- Closes the opening at the back of a robot's base and carries everything that plugs in there.
- Datum: the opening's centre. The opening is 124 × 84 mm with 10 mm corners, in a flat face that extends at least 82 mm to each side and 60 mm up and down.
- M5 threads in that face: (±69, ±49), (±23, ±49) and (±69, 0). A soft flat seal lies between.
- To carry: a power socket (body 37, flange 46 square, four M3 at 38.1 spacing); a signal socket (28, 36.5 square, 29.4 spacing); an M12 air union with a 16 mm hexagon; two battery holders (M20 bush, 24 mm nut behind); an M5 earth stud; a 54 × 34 mm circuit board behind, on four clinched standoffs for 4.2 mm holes, 46 × 26 apart.
- Plugs are pulled and knocked at every move; IP54.
- 500 a year.

All the bodies must pass a 124 × 84 opening, so the layout comes first. With y counted downward, the two sockets go high, at (-38, -20) and (38, -20), with the air union between them at (0, -28). The battery holders sit below the power socket at (-46, 22) and (-12, 22), 34 mm apart, which leaves 6 mm between their nuts. The board fills the free corner about (30, 20), and the earth stud stands at (8, -4).

I cut the plate from 3 mm DC01. That gives six turns of M3 thread for the sockets' screws, so no nuts are needed behind, and steel takes clinched studs well. The outline is 152 × 112 with 7 mm corners, which leaves a 14 mm rim on the seal all round. Ten 5.5 mm holes, at most 49 mm apart, keep the rim pressed down evenly.

The laser cuts the outline and the larger holes in one set-up; the holes for the M3 threads, the stud and the standoffs are drilled after. Then the plate is tumbled and painted.

The model, in CadQuery:

```python
"""Connector plate. The origin is the opening's centre, on the face toward the seal; z points out of the base. Seen from outside, x runs to the left and y down."""

import cadquery as cq

CLEAR = {5: 5.5}  # ISO 273 medium


def corners(width, height, x=0, y=0):
    return [(x + i * width / 2, y + j * height / 2) for i, j in ((1, -1), (1, 1), (-1, 1), (-1, -1))]


PLATE_SIZE = (152, 112)
PLATE_THICK = 3
PLATE_SCREWS = [*((x, z) for x in (-69, -23, 23, 69) for z in (-49, 49)), (-69, 0), (69, 0)]
STANDOFF_HOLE = 4.2
# MIL-DTL-38999 III connectors, sizes 25 and 19: the rear and the pitch of the screws
POWER_SHELL, SIGNAL_SHELL = (37, 38.1), (28, 29.4)
SHELLS = (POWER_SHELL, SIGNAL_SHELL)
SOCKET_THREAD = 3
UNION = 12
BASE_SOCKETS, BASE_UNION = [(-38, -20), (38, -20)], (0, -28)  # x, y of their middles
BOARD_AT = (30, 20)
BOARD_PITCH = (46, 26)
CELLS_AT = [(-46, 22), (-12, 22)]
CELL_BUSH = 20
EARTH_STUD = 5
PLATE_EARTH = (8, -4)  # the paint is masked round the stud

flat = (
    cq.Workplane("XY")
    .box(*PLATE_SIZE, PLATE_THICK, centered=(True, True, False))
    .edges("|Z")
    .fillet(7)
    .faces(">Z")
    .workplane(origin=(0, 0, PLATE_THICK))
    .pushPoints(PLATE_SCREWS)
    .hole(CLEAR[5])
    .pushPoints([BASE_UNION])
    .hole(UNION + 0.4)
    .pushPoints(CELLS_AT)
    .hole(CELL_BUSH + 0.4)
    .pushPoints([PLATE_EARTH])
    .hole(EARTH_STUD)
    .pushPoints(corners(*BOARD_PITCH, *BOARD_AT))
    .hole(STANDOFF_HOLE)
)

for at, (rear, pitch) in zip(BASE_SOCKETS, SHELLS):
    flat = (
        flat.pushPoints([at])
        .hole(rear + 0.4)
        .pushPoints(corners(pitch, pitch, *at))
        .hole(SOCKET_THREAD)
    )

result = flat
```
